Each end of an aluminium robot forearm tube is bonded into a collar and locked by screws from outside. The tube's wall is too thin for threads, so something inside must take them. Distances are from the tube's end.

- Tube end: bore machined to 73 mm for 16 mm, outside 79 mm. Behind that the bore is 72.
- Collar outside: 96 mm.
- Eight M4 x 20 countersunk screws, flush with the collar, at 8 mm, 45 degrees apart, the first 22.5 degrees from the zero line.
- One M3 x 10 screw on the zero line, also at 8 mm. It holds the piece while the epoxy sets, and earths the tube.
- Motor leads pass through: keep 50 mm open.
- If the bond fails, the screws carry 74 N m of torque.
- 600 a year, two in each arm.

One ring takes all nine screws. Loose nuts would have to be held inside a closed tube, and could not be reached once the link is bonded.

If the epoxy lets go, each M4 carries 74 / (8 x 0.0395) = 234 N in shear, so 6061 is strong enough for the threads. The ring is turned from thick tube, which leaves little to cut away, then drilled and tapped in a jig.

It is 72.9 mm outside, a slip fit in the machined bore, and 16 mm long, so it fills that bore and stops against the step behind. The inside is 56 mm. That makes the wall 8.45 mm: the M4 screws find two diameters of thread and end level with the inside, where no tip can cut a lead. The M3 screw sets the ring's angle and pulls it against bare metal, which makes the earth contact.

The part in build123d (millimetres):

```python
"""Forearm nut ring."""

import math
from typing import NamedTuple
from build123d import *

LEAD = 0.5  # lead-in chamfer
PITCH = {2.5: 0.45, 3: 0.5, 4: 0.7, 5: 0.8, 6: 1, 8: 1.25}
CLEAR = {2.5: 2.9, 3: 3.4, 4: 4.5, 5: 5.5, 6: 6.6, 8: 9, 12: 13.5}
COUNTERBORE = {3: 6, 4: 8, 5: 10, 6: 11, 8: 14, 12: 22}
SINK = 2.24  # ISO 10642 head, in diameters


def face(way, at=0, centre=(0, 0, 0)):
    """The plane at that coordinate which looks along way ("+X" to "-Z"). Its y is up, unless it lies level."""
    axis, sign = "XYZ".index(way[1]), 1 if way[0] == "+" else -1
    origin = [at if k == axis else c for k, c in enumerate(centre)]
    return Plane(origin, x_dir=[(0, sign, 0), (-sign, 0, 0), (sign, 0, 0)][axis], z_dir=[sign * (k == axis) for k in range(3)])


def polar(r, degrees):
    return r * math.cos(math.radians(degrees)), r * math.sin(math.radians(degrees))


def circle(pcd, count, start=0):
    return [polar(pcd / 2, start + 360 * k / count) for k in range(count)]


def on(plane, points):
    return [plane.location * Pos(x, y) for x, y in points]


def around(plane, d, count, start=0):
    """Places on a cylinder about the plane's normal, looking outward."""
    return [plane.location * Rot(0, 0, start + 360 * k / count) * Pos(d / 2, 0, 0) * Rot(0, 90, 0) for k in range(count)]


def outline(points, plane=Plane.XY):
    """A sketch through (x, y) or (x, y, corner radius)."""
    with BuildSketch(plane) as sketch:
        with BuildLine():
            Polyline([p[:2] for p in points], close=True)
        make_face()
        for x, y, r in [p for p in points if len(p) > 2 and p[2]]:
            fillet(sketch.vertices().sort_by_distance((x, y, 0))[0], r)
    return sketch.sketch


def broken(rows):
    """(diameter, z) rows as (radius, z) points; a third number chamfers that corner."""
    points, out = [Vector(r[0] / 2, r[1]) for r in rows], []
    for k, row in enumerate(rows):
        sides = [points[k - 1], points[(k + 1) % len(rows)]] if len(row) > 2 else []
        out += [points[k] + (p - points[k]).normalized() * row[2] for p in sides] or [points[k]]
    return [(round(p.X, 4), round(p.Y, 4)) for p in out]


def turn(rows, plane=Plane.XY, mode=Mode.ADD):
    """Revolves the (diameter, z) rows about the plane's normal."""
    revolve(outline(broken(rows), Plane(plane.origin, x_dir=plane.x_dir, z_dir=-plane.y_dir)), Axis(plane.origin, plane.z_dir), mode=mode)


class Holes(NamedTuple):
    """A pattern of holes. Each place lies on the face and looks out of it."""
    name: str
    places: list
    d: float
    depth: float
    pitch: float = 0  # tapped
    through: bool = False
    bore: tuple = ()  # counterbore: diameter, depth
    cone: float = 0  # countersink's diameter
    reamed: bool = False
    bored_on: float = 0  # a port whose tap drill runs on to this depth

    @property
    def drilled(self):
        return self.bored_on or (self.depth if self.through or not self.pitch else self.depth + 2 * self.pitch)

    def seats(self, lift=0):
        """Where the heads bear: lift above the face, or on the counterbore's floor."""
        return [p * Pos(0, 0, lift - (self.bore[1] if self.bore else 0)) for p in self.places]

    def threads(self):
        return [{"male": False, "d": self.d, "pitch": self.pitch, "from": list(p.position), "to": list((p * Pos(0, 0, -self.depth)).position)} for p in self.places]


def tapped(name, places, m, depth, through=False, pitch=0):
    return Holes(name, places, m, depth, pitch or PITCH[m], through)


def clear(name, places, m, depth, sunk=0, cone=False):
    return Holes(name, places, CLEAR[m], depth, through=True, bore=(COUNTERBORE[m], sunk) if sunk else (), cone=SINK * m if cone else 0)


def drill(*patterns):
    for h in patterns:
        rows = [(h.d, 0.5)]
        if h.bore:
            rows = [(h.bore[0], 0.5), (h.bore[0], -h.bore[1]), (h.d, -h.bore[1])]
        if h.cone:
            rows = [(h.cone + 1, 0.5), (h.d, (h.d - h.cone) / 2)]
        rows += [(h.d, -h.depth)] + ([(h.d - h.pitch, -h.depth), (h.d - h.pitch, -h.drilled)] if h.drilled > h.depth else [])
        with BuildPart() as tool:
            turn([(0, 0.5), *rows, (0, -h.drilled)])
        with Locations(*h.places):
            add(tool.part, mode=Mode.SUBTRACT)


class Seat(NamedTuple):
    """Stepped round bores, milled from one face: (diameter, depth) from the mouth in; a third number is a lead-in."""
    name: str
    plane: Plane
    steps: list
    above: float = 0  # the first step also clears what stands this far above the face


class TubeEnd(NamedTuple):
    """A tube in its collar. Its ends are machined outside and in, so the extrusion's tolerance is in no fit. It is bonded in a jig, and locked by radial screws into a ring inside.
    The spigot runs on past the mouth, so an O-ring and a ring outside wait on it. The ring then presses the O-ring into the mouth's cone, which is wider than the cord: it passes no edge."""
    d: float
    wall: float
    collar: float
    deep: float
    count: int
    screw: int
    ring_screw: int
    ring_pcd: float
    cord: float

    @property
    def spigot(self):
        return self.d - SKIM

    @property
    def spigot_long(self):
        return self.deep + RING_THICK + PARKING

    @property
    def seat(self):
        return self.spigot + TUBE_PLAY

    @property
    def cone(self):
        """A triangular gland, whose sides are 1.4 cords long: it squeezes by 18%, and is filled to 80%."""
        return 1.4 * self.cord - TUBE_PLAY / 2

    @property
    def bore(self):
        return self.d - 2 * self.wall + SKIM

    @property
    def ring_bolts(self):
        return circle(self.ring_pcd, self.count)

    def socket(self, mouth):
        return Seat("tube socket", mouth, [(self.seat, self.deep, self.cone)])

    def radial(self, middle, d):
        return around(middle, d, self.count, 180 / self.count)

    def collar_holes(self, mouth):
        return clear("tube screws", self.radial(mouth.offset(-self.deep / 2), self.collar), self.screw, (self.collar - self.spigot) / 2 + 1, cone=True)

    def mouth_holes(self, mouth):
        return tapped("collar ring screws", on(mouth, self.ring_bolts), self.ring_screw, 9.5)

    def tube_rows(self, length):
        end = [(self.d - 2 * self.wall, self.deep), (self.bore, self.deep), (self.bore, 0, LEAD), (self.spigot, 0, LEAD), (self.spigot, self.spigot_long), (self.d, self.spigot_long)]
        return end + [(d, length - z, *lead) for d, z, *lead in end[::-1]]

    def middles(self, length):
        return [Plane.XY.offset(z) for z in (self.deep / 2, length - self.deep / 2)]

    def tube_holes(self, length):
        return clear("tube screws", [p for middle in self.middles(length) for p in self.radial(middle, self.spigot)], self.screw, self.wall)

    def bonding_holes(self, length):
        """A sunk screw at each end clocks the nut ring, and draws it against the bare bore: the earth passes from tube to ring, and by the radial screws to the collar"""
        return clear("bonding screws", [p for middle in self.middles(length) for p in around(middle, self.spigot - 0.6, 1)], 3, self.wall, cone=True)

    @property
    def nut_rows(self):
        od, bore = self.bore - NUT_PLAY, self.d - 2 * self.wall - 4 * self.screw
        return [(bore, 0, 1), (od, 0, 0.2), (od, self.deep, 0.2), (bore, self.deep, 1)]

    @property
    def nut_holes(self):
        middle, od, deep = Plane.XY.offset(self.deep / 2), self.bore - NUT_PLAY, 2 * self.screw + 1
        return [tapped("tube screws", self.radial(middle, od), self.screw, deep, through=True), tapped("bonding screw", around(middle, od, 1), 3, deep, through=True)]

    @property
    def ring_rows(self):
        return [(self.seat + 0.1, 0, 0.2), (self.collar, 0, LEAD), (self.collar, RING_THICK, LEAD), (self.seat + 0.1, RING_THICK, LEAD)]

    @property
    def ring_holes(self):
        return [clear("collar screws", on(face("+Z", RING_THICK), self.ring_bolts), self.ring_screw, RING_THICK)]


SKIM, TUBE_PLAY, NUT_PLAY, RING_THICK, PARKING = 1, 0.2, 0.1, 8, 4  # taken off the raw tube's diameters; room for the epoxy; the nut ring's slip fit; the collar ring, and how far it slides back
FORE = TubeEnd(80, 4, 96, 16, 8, 4, 3, 88.5, 1.5)
rows = FORE.nut_rows
holes = FORE.nut_holes

with BuildPart() as ring:
    turn(rows)
    drill(*holes)

result = ring.part
```
